Cover a vacuum pump's fan, oil coil and hot cylinder with a hood that lifts off while the vacuum line stays connected. Origin: shaft axis, at the inner face of the separate end grille, which is welded on. x runs to the motor, y away from the oil tank, z up, in mm.

- Fan: 256 diameter, x 25 to 84; the coil round it reaches x 137. An estimated 900 m³/h must leave sideways.
- Tank: from x 135, rear wall at y -158, taller than the hood.
- Inlet housing, at the rear: x 177 to 318, up to z 68; upright barrel for the vacuum line, 84 diameter, at x 247.5, y 185.
- Lifting boss: 46 diameter, x 396.5, top at z 170. It carries an M16 eyebolt, whose ring is 63 wide.
- Posts, M6: x 364.5, y ±50, top at z 168.5.
- Coil spacer, M6: x 27.5 and 152.5, y 169.5, z 65.
- Flange at the motor: 300 diameter, x 518 to 534.

ISO 13857 asks 25 mm behind 10 mm square holes. 400 a year, no press tools.

With no press tools, one sheet of 1.5 mm steel is punched on a turret and bent into front skirt, top, slope and back. Its cut edges are brushed, and it is powder coated.

Air leaves through 494 holes of 10 mm square round the coil. Their 494 cm² let 0.25 m³/s out at about 5 m/s. The fan's rim runs at least 40 mm behind them, well over the 25 mm asked.

The bay for the inlet housing leaves 3 mm on each side and is open below. It joins an arch 98 mm wide in the slope, so the hood rises past the vacuum line. A 60 mm hole clears the lifting boss, but not the eyebolt's 63 mm ring, so the eyebolt is unscrewed before the hood is lifted.

Beside the tank there is no front skirt, and the top stops 4 mm from the tank's wall. At the motor's end, lips 19 mm deep stiffen the edge and close the gap to the flange to 1 mm above and 2 mm behind. Screw holes of 7 mm leave M6 screws some play.

CAD program (CadQuery, mm):

```python
"""Hood. One punched sheet: front skirt, top, slope and back, with lips at the motor's end.
Here x = 0 lies 135.5 mm from the end grille's inner face, toward the motor."""

from math import cos, radians, sin, tan
import cadquery as cq

SHEET_BREAK = 0.25
INLET_X = 112
INLET_BOX = (-70, 70, -62, 68)
EYE_X = 261
SIDE_COMB_Z = 65
SIDE_COMB_SCREWS = (-108, 17)
HOOD_T, HOOD_BEND, HOOD_LIP = 1.5, 2, 19
HOOD_X0, HOOD_X1, HOOD_HALF, HOOD_TOP, HOOD_BOTTOM = -137, 397, 171, 170, -197
SLOPE_Y, SLOPE_ANGLE = 93, 50
SLOPE_L = (HOOD_HALF - SLOPE_Y) / cos(radians(SLOPE_ANGLE))
SLOPE_Z = HOOD_TOP - SLOPE_L * sin(radians(SLOPE_ANGLE))
NOTCH_X, NOTCH_Y = -3, -154
VENT, VENT_PITCH, VENT_X, VENT_COLUMNS, VENT_EDGE = 10, 15, -115, 9, 157.5
POST_X = 229
POST_YS = (-50, 50)
BAY_X, BAY_R = (INLET_X + INLET_BOX[0] - 3, INLET_X + INLET_BOX[1] + 3), 12
ARCH_W = 98
ARCH_AT = 63
EYE_HOLE_D = 60
HOOD_HOLE_D = 7


def cut_edges(sheet, t):
    """The edges in which a sheet's two sides meet its cut faces."""
    solid = sheet.val()

    def is_cut(e):
        ways = [face.normalAt(e.positionAt(0.5)) for face in e.ancestors(solid, "Face").Faces()]
        return abs(ways[0].dot(ways[-1])) < 0.5 and abs(e.Length() - t) > 0.001

    return sheet.edges().filter(is_cut)


def panel(u0, u1, v0, v1, r):
    """A rectangle with round corners, from its edges."""
    return (
        cq.Sketch()
        .push([((u0 + u1) / 2, (v0 + v1) / 2)])
        .rect(u1 - u0, v1 - v0)
        .reset()
        .vertices()
        .fillet(r)
        .reset()
    )


def figure(*corners):
    """A polygon; a third number at a corner is its radius."""
    points = [c[:2] for c in corners]
    outline = cq.Sketch().polygon([*points, points[0]])
    for u, v, r in [c for c in corners if len(c) == 3]:
        outline = outline.reset().vertices(cq.selectors.NearestToPointSelector((u, v, 0))).fillet(r)
    return outline.reset()


def vent_room(edge):
    """A square hole through the hood's sheet, which lies under z = 0, with its edges broken so far."""
    levels = [(edge, 2 * edge), (-edge, 0), (edge - HOOD_T, 0), (-edge - HOOD_T, 2 * edge)]
    section = [(VENT / 2 + flare, z) for z, flare in reversed(levels)] + [(-VENT / 2 - flare, z) for z, flare in levels]
    room = cq.Workplane("YZ").polyline(section).close().extrude(VENT, both=True)
    return room.intersect(cq.Workplane("XZ").polyline(section).close().extrude(VENT, both=True))


edge = SHEET_BREAK

t, r, lean = HOOD_T, HOOD_BEND, radians(SLOPE_ANGLE)
# each flat: its outer plane, with x along the shaft and z outward
front = cq.Plane(origin=(0, -HOOD_HALF, 0), xDir=(1, 0, 0), normal=(0, -1, 0))
top = cq.Plane(origin=(0, 0, HOOD_TOP), xDir=(1, 0, 0), normal=(0, 0, 1))
slope = cq.Plane(origin=(0, SLOPE_Y, HOOD_TOP), xDir=(1, 0, 0), normal=(0, sin(lean), cos(lean)))
back = cq.Plane(origin=(0, HOOD_HALF, 0), xDir=(1, 0, 0), normal=(0, 1, 0))
columns = [VENT_X + k * VENT_PITCH for k in range(VENT_COLUMNS)]
rows = [k * VENT_PITCH - VENT_EDGE for k in range(round(2 * VENT_EDGE / VENT_PITCH) + 1)]
vents = [
    (front, [(x, v) for x in columns for v in rows if x < NOTCH_X - VENT]),
    (top, [(x, v) for x in columns for v in rows if v < SLOPE_Y and (x < NOTCH_X - VENT or v > NOTCH_Y)]),
    (slope, [(x, SLOPE_L / 2 + k * VENT_PITCH) for x in columns for k in range(-3, 4)]),
    (back, [(x, v) for x in columns for v in rows if v > VENT_PITCH - SIDE_COMB_Z]),
]
lip = figure(
    (HOOD_X1 - 6, 0),
    (HOOD_X1, 0, r + t),
    (HOOD_X1, -HOOD_LIP),
    (HOOD_X1 - t, -HOOD_LIP),
    (HOOD_X1 - t, -t, r),
    (HOOD_X1 - 6, -t),
)
profile = figure(
    (-HOOD_HALF, HOOD_BOTTOM),
    (-HOOD_HALF, HOOD_TOP, r + t),
    (SLOPE_Y, HOOD_TOP, r + t),
    (HOOD_HALF, SLOPE_Z, r + t),
    (HOOD_HALF, HOOD_BOTTOM),
    (HOOD_HALF - t, HOOD_BOTTOM),
    (HOOD_HALF - t, SLOPE_Z - t * tan(radians(45) - lean / 2), r),
    (SLOPE_Y - t * tan(lean / 2), HOOD_TOP - t, r),
    (t - HOOD_HALF, HOOD_TOP - t, r),
    (t - HOOD_HALF, HOOD_BOTTOM),
)
part = cq.Workplane("YZ", origin=(HOOD_X0 + t, 0, 0)).placeSketch(profile).extrude(HOOD_X1 - 5 - HOOD_X0 - t)
for plane, v0, v1 in ((top, NOTCH_Y, SLOPE_Y - r), (slope, r, SLOPE_L - r), (back, r - SLOPE_Z, -HOOD_BOTTOM)):
    strip = cq.Workplane("XZ", origin=(0, v0, 0)).placeSketch(lip).extrude(v0 - v1)
    part = part.union(cq.Workplane(obj=strip.val().moved(plane.location)))

mitres = [
    cq.Location((HOOD_X1, SLOPE_Y, HOOD_TOP), (-SLOPE_ANGLE / 2, 0, 0)),
    cq.Location((HOOD_X1, HOOD_HALF, SLOPE_Z), (-45 - SLOPE_ANGLE / 2, 0, 0)),
]
for mitre in mitres:
    part = part.cut(cq.Workplane(obj=cq.Workplane().box(9, 0.5, 3 * HOOD_LIP).val().moved(mitre)))
part = part.cut(
    cq.Workplane("XY", origin=(NOTCH_X, -HOOD_HALF, HOOD_BOTTOM))
    .box(HOOD_X1 - NOTCH_X, NOTCH_Y + HOOD_HALF, HOOD_TOP - HOOD_BOTTOM, centered=False)
)

# the bay for the inlet housing is open below, so that the hood lifts off with the vacuum line in place
arch = panel(INLET_X - ARCH_W / 2, INLET_X + ARCH_W / 2, ARCH_AT, ARCH_AT + 2 * ARCH_W, ARCH_W / 2 - 1)
part = part.cut(cq.Workplane(slope).placeSketch(arch).extrude(-8))
bay = panel(*BAY_X, HOOD_BOTTOM - 2 * BAY_R, INLET_BOX[3] + 2, BAY_R)
part = part.cut(cq.Workplane("XZ", origin=(0, HOOD_HALF, 0)).placeSketch(bay).extrude(t))

for plane, points, d in (
    (top, [(EYE_X, 0)], EYE_HOLE_D),
    (top, [(POST_X, y) for y in POST_YS], HOOD_HOLE_D),
    (back, [(x, -SIDE_COMB_Z) for x in SIDE_COMB_SCREWS], HOOD_HOLE_D),
):
    part = part.cut(cq.Workplane(plane).pushPoints(points).circle(d / 2).extrude(-t))

# the brushes don't reach into the mitres
corners = [cq.Vector(*mitre.toTuple()[0]) for mitre in mitres]
part = (
    cut_edges(part, t)
    .filter(lambda e: all((e.positionAt(0.5) - corner).Length > HOOD_LIP for corner in corners))
    .chamfer(edge)
)

vent = vent_room(edge).solids().val()
part = part.cut(
    cq.Compound.makeCompound(
        [vent.moved(plane.location * cq.Location((u, v, 0))) for plane, places in vents for u, v in places]
    )
)

result = part
```
